An adhesive cartridge stands upright in front of a dispensing robot's tool plate, held by a collar round its middle. Design the piece between tool plate and collar. Datum: the cartridge's axis and the lower row of fixing threads, in mm.

- Tool plate: its front face is 35 behind the axis. M4 threads at ±22, heights 0 and 19; two 4 mm dowels at +13, height 0, and −13, height 19, standing out 4.5.
- Collar: 59 across, from height 207 to 255, with a flat 27 from the axis that keeps its full width up to height 244; two M4 threads in the flat at heights 215 and 229.
- A level sensor's bracket bolts to the left edge, 27 from the axis, with two M4 screws, 31 behind the axis, at heights 105 and 171.
- The robot's housing is 15 behind the tool plate's face.
- A valve is bolted to the same face of the tool plate, and reaches up to height −6.
- Load: 1 kg held, and a 50 N push by hand at height 378.
- Adhesive drips; 300 a year.

The two faces it joins are 8 mm apart, so this is a flat 8 mm plate. Milled 6061 gives it true faces, dowel holes and edge threads in one material, and black anodising wipes clean.

It is 54 mm wide, because the sensor bracket's face is 27 mm from the axis. At the top it narrows to a 24 mm neck, the width of the collar's flat: 2 × √(29.5² − 27²) = 23.8 mm. Large radii lead into the neck.

The hand's push strains it most at the lower collar screw, whose 8 mm recess leaves 16 mm of the neck: at most 50 × 163 / (16 × 8² / 6) = 48 MPa.

The dowel holes are blind, 5 mm deep, so drips cannot enter them from the front. The collar's screws enter from behind, with their heads sunk in 5.5 mm recesses. M4 threads in the 8 mm edge keep 2 mm of metal on each side.

The part in CadQuery (millimetres):

```python
"""Holder plate. X and Y are 0 at the cartridge's axis, and the front looks to -Y; Z is 455 at the lower row of fixing threads."""

from math import radians, tan
import cadquery as cq

SIDES = (-1, 1)
PITCH = {3: 0.5, 4: 0.7, 5: 0.8, 6: 1.0, 8: 1.25}
TAP_DRILL = {3: 2.5, 4: 3.3, 5: 4.2, 6: 5.0, 8: 6.8}
CLEARANCE = {3: 3.4, 4: 4.5, 5: 5.5, 6: 6.6, 8: 9.0}
COUNTERBORE = {3: 6.5, 4: 8.0, 5: 10.0, 6: 11.0, 8: 15.0}
POINT_ANGLE = 140
LEAD_IN = 0.5
SLIP = 0.02
Z_FRAME_T, Z_REAR_Y = 10, 519
TOOL_FOOT_W = (14, 91)
TOOL_Y = 375
PLATE_T = 8
TOOL_PLATE_Y = Z_REAR_Y - Z_FRAME_T - TOOL_FOOT_W[1] - PLATE_T - TOOL_Y
HOLDER_Y = TOOL_PLATE_Y - PLATE_T
HOLDER_W, HOLDER_Z, HOLDER_SHOULDER, HOLDER_NECK = 54, (450, 692), 660, 24
HOLDER_SCREWS = [(s * 22, z) for s in SIDES for z in (455, 474)]
HOLDER_DOWELS = [(13, 455), (-13, 474)]
COLLAR_SCREW_Z = (670, 684)
BRACKET_SCREW_Z = (560, 626)


def mirrored(half):
    """A half outline, completed across its second axis."""
    return half + [(-x, z) for x, z in reversed(half)]


def sink(steps, workplane, points):
    """Holes of (diameter, depth) steps, entered from the workplane."""
    profile = [(0, 0), *[(d / 2, -z) for d, z in steps]]
    tool = cq.Workplane("XZ").polyline(profile).close().revolve(360, (0, 0, 0), (0, 1, 0)).val()
    return workplane.pushPoints(points).eachpoint(lambda loc: tool.moved(loc), useLocalCoordinates=True)


def tip(d, depth):
    return [(d, depth), (0, depth + d / 2 / tan(radians(POINT_ANGLE / 2)))]


def tapped(size, depth, workplane, points):
    """A blind thread, with its pilot drilled three pitches deeper."""
    return sink([(size, 0), (size, depth), (TAP_DRILL[size], depth), *tip(TAP_DRILL[size], depth + 3 * PITCH[size])], workplane, points)


def reamed(d, depth, workplane, points):
    """A blind reamed hole of diameter d, with a lead-in."""
    return sink([(d + 2 * LEAD_IN, 0), (d, LEAD_IN), (d, depth), (round(d) - 0.2, depth), *tip(round(d) - 0.2, depth + 1)], workplane, points)


COLLAR_RECESS = 5.5

half, neck = HOLDER_W / 2, HOLDER_NECK / 2
front = cq.Workplane("XZ", origin=(0, HOLDER_Y, 0))
back = cq.Workplane("ZX", origin=(0, TOOL_PLATE_Y, 0))
left = cq.Workplane("ZY", origin=(-half, HOLDER_Y + PLATE_T / 2, 0))

corners = [(half, HOLDER_Z[0]), (half, HOLDER_SHOULDER - 12), (neck, HOLDER_SHOULDER + 3), (neck, HOLDER_Z[1])]
plate = cq.Workplane("XZ", origin=(0, TOOL_PLATE_Y, 0)).polyline(mirrored(corners)).close().extrude(PLATE_T)
for (_, z), radius in zip(corners, (1, 12, 8, 3)):
    plate = plate.edges("|Y").filter(lambda e: abs(e.Center().z - z) < 0.01).fillet(radius)

plate = plate.copyWorkplane(front).pushPoints(HOLDER_SCREWS).hole(CLEARANCE[4])
plate = plate.cut(reamed(4 + SLIP, 5, back, [(z, x) for x, z in HOLDER_DOWELS]))
plate = (
    plate.copyWorkplane(back)
    .pushPoints([(z, 0) for z in COLLAR_SCREW_Z])
    .cboreHole(CLEARANCE[4], COUNTERBORE[4], COLLAR_RECESS)
)
plate = plate.cut(tapped(4, 10, left, [(z, 0) for z in BRACKET_SCREW_Z]))

result = plate
```
